A folded steel handle turns on a plastic body, and this pin joins them for good. Take the handle's mid-height as datum.

The handle's two flanges are 0.8 mm thick, with outer faces at ±13.5. The upper hole is 3.0 and the lower 2.2, each countersunk 90° from outside, to 4.1 and 3.3. Between them stand two lugs of the body, from 9.5 to 12.55 above and below the middle, bored 3.0. A coil spring with a 3.4 bore sits between the lugs.

The pin can only be put in from above, and a press can reach both ends afterwards. Up to 0.2 mm may stand proud on top. The worst load is 20 N on the open handle, which its stop turns into about 280 N across the pin, shared by both ends. The flanges must not be squeezed together. Quantity: 100,000 a year.

Since the two holes differ, the pin is a shoulder rivet: a 2.8 shank, then a 2.0 tail. Its shoulder rests on the inside of the lower flange, so setting the tail clamps only that flange and cannot pull the two together.

The lower end is the weak one. Half of 280 N on a 2.0 tail, 3.14 mm², is 45 MPa in shear, which is light for steel.

I choose cold-heading steel C10C, headed in two blows and nickel plated. It is soft enough for the tail to be upset into the countersink, where it ends flush. The program draws the pin as it is made, before setting, since a tail already 3.3 wide would not pass the 3.0 holes. The tail is a straight 2.0, 1.3 long from the shoulder, and so reaches 0.5 below the flange until it is set. It holds the same 4.1 mm³ as the set one. The head sits in the upper countersink, stands 0.2 proud and has a shallow hollow.

A small lead at the shoulder's edge helps the shank through the lugs. The shank has 0.2 of play in its holes, so that the handle turns freely.

The part in CadQuery (millimetres):

```python
"""Pivot pin, drawn as made. Shoulder rivet with a hollow head; its straight tail is upset into the lower flange at assembly."""

import cadquery as cq

HALF_H = 13.5
LEVER_T = 0.8
PIN_D, PIN_TAIL_D, PIN_PLAY, PIN_LEAD, SINK = 2.8, 2, 0.2, 0.15, 0.55
PIN_SUNK, PIN_SHOULDER = SINK + PIN_PLAY / 2, LEVER_T - HALF_H
PIN_TAIL_L = 1.3  # before setting; enough to fill the lower countersink flush
PIN_PROFILE = [(0, PIN_SHOULDER - PIN_TAIL_L), (PIN_TAIL_D / 2, PIN_SHOULDER - PIN_TAIL_L), (PIN_TAIL_D / 2, PIN_SHOULDER),
               (PIN_D / 2 - PIN_LEAD, PIN_SHOULDER), (PIN_D / 2, PIN_SHOULDER + 2 * PIN_LEAD), (PIN_D / 2, HALF_H - PIN_SUNK),
               (PIN_D / 2 + PIN_SUNK - 0.2, HALF_H - 0.2), (PIN_D / 2 + PIN_SUNK - 0.2, HALF_H), (1.3, HALF_H + 0.2), (0.8, HALF_H + 0.2), (0.4, HALF_H - 0.3), (0, HALF_H - 0.3)]

result = cq.Workplane("XZ").polyline(PIN_PROFILE).close().revolve(360, (0, 0, 0), (0, 1, 0))
```
